Last housing of a painting robot's wrist, between a slanted joint and the tool flange. The two axes cross at zero, 35° apart.

On the tool axis, a bearing of 116 mm outside diameter and 8 mm width ends 66 mm from zero. A cap with six M3 screws on a 125 mm circle holds it. A gear 105 mm across turns behind it.

On the slanted axis, the joint face lies 14 mm from zero, away from the tool. There sits a bearing 156 mm across, 8 mm wide. Behind it turns a ring 146 mm across, whose screw heads reach 1 mm past zero toward the tool. A gear ring bolts to the face: six M4 threads on a 172 mm circle at ±70°, ±114° and ±158°, two 5 mm pins on 170 mm at ±90°, and a centring lip 161 mm across and 2 mm deep. A face seal of 179 to 185 mm needs a seat.

Torque peaks at 150 N m. The wrist enters door openings, so keep within 200 mm. Solvent, overspray, daily wiping. 200 a year.

A ball suits two axes that cross: it looks the same from both, has no corners to catch paint, and can be turned. I make it 190 mm across.

The first set-up turns the ball, the 108 mm bore round the gear and the 116 mm bearing seat, all on the tool axis. The second tilts it 35°, cuts the joint face and bores the 156 mm seat. That seat is milled with 0.07 mm of play on the radius, which retaining compound fills. Next to it are a recess for the ring's lip and a groove 2.5 mm deep for the seal.

The gear ring's M4x45 screws come through the housing from the tool's side, in 10 mm counterbores. The heads' seats lie 26 mm from zero along the slanted axis. Seats at 31 mm, for M4x50 screws, would spoil the ball: the counterbores would break out of its side, the heads would stand about 1 mm proud, and paint would collect round them. At 26 mm a head's outer corner, 89.5 mm from the slanted axis and 30 mm along it, is 94.4 mm from the ball's centre, so it lies 0.6 mm under the surface. Silicone-free, solvent-proof sealant fills the counterbores flush. The two pins carry the torque: 150 N m at 85 mm is about 0.9 kN each, or 45 MPa.

6061 keeps the wrist light. Hard anodising stands up to solvent and wiping, where paint would wear off.

CAD program (FreeCAD, mm):

```python
"""Outer housing. Its origin is the brief's zero; z runs along the tool axis, away from the tool."""

import math
import FreeCAD as App
import Part
from FreeCAD import Vector

M3_PITCH = 0.5
M4_CLEAR = 4.5
WRIST_DOWEL = (5, 12)
REAM = 0.15
REAM_SHORT = 0.6
WRIST_R = 95
SLANT = 35
SEAM = 14
SEAM_GROOVE = (89.5, 92.5, SEAM - 2.5, SEAM)
MAIN_BEARING = (70, 78, 8)
GEAR_BEARING = (50, 58, 8)
LINK_LIP = (80.5, 2)
OUTER_SCREW_R = 86
NOSE_SCREW_R = 62.5
NOSE_Z = -66
Z = Vector(0, 0, 1)


def polar(r, angle):
    return r * math.cos(math.radians(angle)), r * math.sin(math.radians(angle))


def ring(r, count, start=0.0):
    return [polar(r, start + 360 * k / count) for k in range(count)]


def at_z(z, points):
    return [Vector(x, y, z) for x, y in points]


def standing(tool, points, out):
    """Copies of tool at points, with its z toward out."""
    turn = App.Rotation(Z, out)
    return [tool.transformed(App.Placement(p, turn).toMatrix()) for p in points]


def spun(profile):
    corners = [Vector(r, 0, z) for r, z in profile]
    return Part.Face(Part.makePolygon(corners + corners[:1])).revolve(Vector(0, 0, 0), Z, 360)


def band(inner, outer, z0, z1):
    return [(inner, z0), (outer, z0), (outer, z1), (inner, z1)]


def holes(points, out, diameter, depth):
    """Plain holes from points on a face that looks toward out."""
    return [Part.makeCylinder(diameter / 2, depth, p, -out) for p in points]


def tapped(points, out, size, pitch, depth):
    """Blind threads; the tap drill goes three pitches further."""
    core, end = (size - pitch) / 2, depth + 3 * pitch
    tool = spun([(0, -end - 0.6 * core), (core, -end), (core, -depth), (size / 2, -depth), (size / 2, 0), (0, 0)])
    return standing(tool, points, out)


def doweled(points, out, dowel):
    """Blind reamed holes for half a dowel and 1.5 more."""
    r, core, depth = dowel[0] / 2, (dowel[0] - REAM) / 2, dowel[1] / 2 + 1.5
    tool = spun([(0, -depth - REAM_SHORT - 0.6 * core), (core, -depth - REAM_SHORT), (core, -depth), (r, -depth), (r, 0), (0, 0)])
    return standing(tool, points, out)


OUTER_SCREWS = [polar(OUTER_SCREW_R, side * angle) for angle in (70, 114, 158) for side in (-1, 1)]
NOSE_SCREWS = ring(NOSE_SCREW_R, 6, 30)
OUTER_DOWELS = ring(OUTER_SCREW_R - 1, 2, 90)
OUTER_HEADS = -26  # keeps the heads of the M4x45 screws under the ball's surface; sealant fills the counterbores
CLEAR_R = 54  # the bore round the gear
SHOULDER_STEP = 2.5
GEAR_ROOM = 3
MILLED_BOND = 0.07
LIP_ROOM = (2 * LINK_LIP[0] + 0.6, LINK_LIP[1] + 0.3)


def ball_profile():
    """From the ball's edge on the joint's side through the bore to its other edge."""
    back = NOSE_Z
    seat, edge = back + GEAR_BEARING[2], math.sqrt(WRIST_R ** 2 - NOSE_Z ** 2)
    return [(edge, -NOSE_Z), (CLEAR_R, -NOSE_Z), (CLEAR_R, seat + 1.5), (CLEAR_R + 1.5, seat), (GEAR_BEARING[1], seat),
            (GEAR_BEARING[1], back + 0.5), (GEAR_BEARING[1] + 0.5, back), (edge, back)]


def ball_housing(profile):
    """A ball that is turned about z, then cut and bored on the slanted axis."""
    slanted = App.Placement(Vector(0, 0, 0), App.Rotation(Vector(0, 1, 0), SLANT))
    axis = slanted.Rotation.multVec(Z)
    corners = [Vector(r, 0, z) for r, z in profile]
    arc = Part.Arc(corners[-1], Vector(WRIST_R, 0, 0), corners[0]).toShape()
    ball = Part.Face(Part.Wire(Part.makePolygon(corners).Edges + [arc])).revolve(Vector(0, 0, 0), Z, 360)

    # everything beyond the seam, with the stepped bore below it
    shoulder_r, bearing_r, lip_r = MAIN_BEARING[1] - SHOULDER_STEP, MAIN_BEARING[1] + MILLED_BOND, LIP_ROOM[0] / 2
    bearing_z, lip_z, beyond = SEAM - MAIN_BEARING[2], SEAM - LIP_ROOM[1], WRIST_R + 10
    opening = spun([(0, -GEAR_ROOM), (shoulder_r, -GEAR_ROOM), (shoulder_r, bearing_z), (bearing_r, bearing_z), (bearing_r, lip_z),
                    (lip_r, lip_z), (lip_r, SEAM), (beyond, SEAM), (beyond, beyond), (0, beyond)])
    ball = ball.cut(opening.transformed(slanted.toMatrix()))
    ball = ball.cut(spun(band(*SEAM_GROOVE)).transformed(slanted.toMatrix()))

    heads = [slanted.multVec(p) for p in at_z(OUTER_HEADS, OUTER_SCREWS)]
    ball = ball.cut(holes(heads, -axis, M4_CLEAR, SEAM - OUTER_HEADS))
    ball = ball.cut(holes(heads, axis, 10, 30))
    return ball.cut(doweled([slanted.multVec(p) for p in at_z(SEAM, OUTER_DOWELS)], axis, WRIST_DOWEL))


def make_outer_housing():
    piece = ball_housing(ball_profile())
    return piece.cut(tapped(at_z(NOSE_Z, NOSE_SCREWS), -Z, 3, M3_PITCH, 9))


result = make_outer_housing()
Part.show(result)
```
